A sprung finger holds the glass slide in a microscope's slide holder. Design the finger. Heights are from the holder's top face. Angles are from the pivot, seen from above: 0° toward the user, 90° to the user's right.

- Pivot post: 5 mm. A cap's rim, 16.3 mm across, hangs over it at 1.5 mm.
- Slide: 1 to 1.2 mm thick, lying on the stage 1.6 mm down. Its near left corner is 38.4 mm from the pivot at 35°, and must be pushed away and to the right.
- The holder's edge runs 5.5 to 8 mm in front of the pivot.
- Stop: a fixed 1.5 mm pin, 5.9 mm out at 243°, must end a 28° clockwise swing both ways.
- Spring: pushes a 1.5 mm pin set in the finger, 5.9 mm out at 78° when closed, with 31 to 55 N mm.
- A thumb opens it with 3 N at most.
- Wiped with 70% ethanol. 20,000 a year.

The finger pivots on top of the holder but must push on glass that lies lower. So the blade steps down 1.4 mm between 14 and 22 mm from the pivot, once it is past the holder's edge. Its underside then runs about 0.2 mm over the stage, and its edge meets even a 1 mm slide.

It is stamped from 1.2 mm hard stainless strip, which survives ethanol and springs back from a knock. Hard strip cracks in tight bends, so the inside radii are 4.8 mm, four thicknesses. The thickness leaves 0.3 mm under the cap's rim, so the finger turns freely but can't lift off.

Closed, the blade's edge lies 5° past the slide's corner, so the spring still pushes with a slide in place: about 35 / 38.4 = 0.9 N.

A notch round the fixed pin gives both ends of the 28° swing. The thumb tab is 4.4 mm wide and bent up 35°. Pressed 20 mm out, it needs 55 / 20 = 2.8 N fully open. Its two end corners are rounded to 0.6 mm, as square ones would dig into the thumb. The program rounds them on the bent tab, which ends 22.7 mm out: the outline's own roundings begin at 23.4 mm and would miss it.

The part in FreeCAD (millimetres):

```python
"""Finger. The origin is the pivot, at the holder's top face; x runs along the blade, which stands at 35.5° by the brief's angles when closed."""

import FreeCAD as App
import Part
from FreeCAD import Vector
from math import atan2, cos, degrees, radians, sin, tan


def tand(angle):
    return tan(radians(angle))


def polar(r, angle):
    return (r * cos(radians(angle)), r * sin(radians(angle)))


FINGER_ANGLE = 35.5
FINGER_T = 1.2
FINGER_OPENS = 28
COIL_R = 3.5
COIL_WIRE = 0.8
COIL_TURNS = 3.25
COIL_LEG = 4.6
X, Z = Vector(1, 0, 0), Vector(0, 0, 1)


def turned(u, v, angle):
    """The point (u, v), turned about Z."""
    return App.Rotation(Z, angle).multVec(Vector(u, v, 0))


def outline(corners):
    """A face through corners (u, v) or (u, v, radius), counterclockwise."""
    points = [Vector(c[0], c[1], 0) for c in corners]
    arcs, ends = [], []
    for i, (corner, (u, v, *r)) in enumerate(zip(points, corners)):
        if r:
            back = (points[i - 1] - corner).normalize()
            ahead = (points[(i + 1) % len(points)] - corner).normalize()
            half = back.getAngle(ahead) / 2
            reach = r[0] / tan(half)
            middle = corner + (back + ahead).normalize() * (r[0] / sin(half) - r[0])
            start, end = corner + back * reach, corner + ahead * reach
            arcs.append([Part.Arc(start, middle, end).toShape()])
            ends.append((start, end))
        else:
            arcs.append([])
            ends.append((corner, corner))
    edges = []
    for i, arc in enumerate(arcs):
        edges.append(Part.LineSegment(ends[i - 1][1], ends[i][0]).toShape())
        edges.extend(arc)
    return Part.Face(Part.Wire(edges))


def strip(corners, width, angle=0):
    """Corners (along, z) seen from the side, as a strip centred on its width and turned about Z."""
    solid = outline(corners).extrude(Vector(0, 0, width)).translated(Vector(0, 0, -width / 2))
    return solid.rotated(Vector(), X, 90).rotated(Vector(), Z, angle)


COIL_START = 80  # the angle at which the spring's upper leg leaves its coil for the finger's pin; the lower one bears on the stop pin, close to the holder
COIL_PINS = [turned(COIL_R + COIL_WIRE / 2 + 0.75, way * (COIL_LEG - 1), COIL_START + turn) for turn, way in ((0, -1), (COIL_TURNS * 360, 1))]
TAB_ANGLE, TAB_BEND, TAB_AT, TAB_END, JOGGLE, JOGGLE_AT = -70 - FINGER_ANGLE, 35, 15, 24, 10, (14, 22)


def finger_outline():
    """Blade, the notch round the stop pin, and the thumb tab as it lies before bending."""
    pin = degrees(atan2(COIL_PINS[1].y, COIL_PINS[1].x))
    notch = [(*polar(r, a), 0.6) for r, a in ((7.6, pin - 7), (4.6, pin - 9.4), (4.6, pin + FINGER_OPENS + 9.4), (7.6, pin + FINGER_OPENS + 7))]
    tab = [(p.x, p.y, r) for u, v, r in ((TAB_END, -2.2, 0.6), (TAB_END, 2.2, 0.6), (8, 2.2, 2)) for p in [turned(u, v, TAB_ANGLE)]]
    return [(34, -5.5, 40), (69.5, -1.5, 1.3), (69.5, 1.5, 1.3), (30, 3.5, 20), (6, 8, 10), (-8, 8, 7), *notch, *tab]


def bent(start, knee, length, angle, t):
    """From the side: a strip whose underside runs from start to knee, and up at an angle; hard strip takes an inside radius of 4 t."""
    tip = Vector(knee, 0, 0) + Vector(*polar(length, angle), 0)
    top = tip + Vector(*polar(t, angle + 90), 0)
    return [(start, 0), (knee, 0, 5 * t), (tip.x, tip.y), (top.x, top.y), (knee - t * tand(angle / 2), t, 4 * t), (start, t)]


t, (first, second) = FINGER_T, JOGGLE_AT
drop, skew = (second - first) * tand(JOGGLE), t * tand(JOGGLE / 2)

finger = strip([(-30, 0), (first, 0, 4 * t), (second, -drop, 5 * t), (75, -drop), (75, t - drop), (second + skew, t - drop, 4 * t), (first + skew, t, 5 * t), (-30, t)], 60)
finger = finger.cut(Part.makeBox(43 - TAB_AT, 10, 10, Vector(TAB_AT - 3, -5, -5)).rotated(Vector(), Z, TAB_ANGLE))
finger = finger.fuse(strip(bent(TAB_AT - 3, TAB_AT, TAB_END - TAB_AT + 0.4, TAB_BEND, t), 10, TAB_ANGLE)).removeSplitter()
finger = finger.common(outline(finger_outline()).extrude(Vector(0, 0, 15)).translated(Vector(0, 0, -5)))
tab_corners = [e for e in finger.Edges if e.BoundBox.ZMin > 5 and e.Length < 2]  # the bent tab ends short of the outline's roundings
finger = finger.makeFillet(0.6, tab_corners)
finger = finger.cut(Part.makeCylinder(5.15 / 2, t + 2, Vector(0, 0, -1)))
finger = finger.cut(Part.makeCylinder(1.5 / 2, t + 2, Vector(COIL_PINS[0].x, COIL_PINS[0].y, -1)))

result = finger.removeSplitter()
Part.show(result)
```
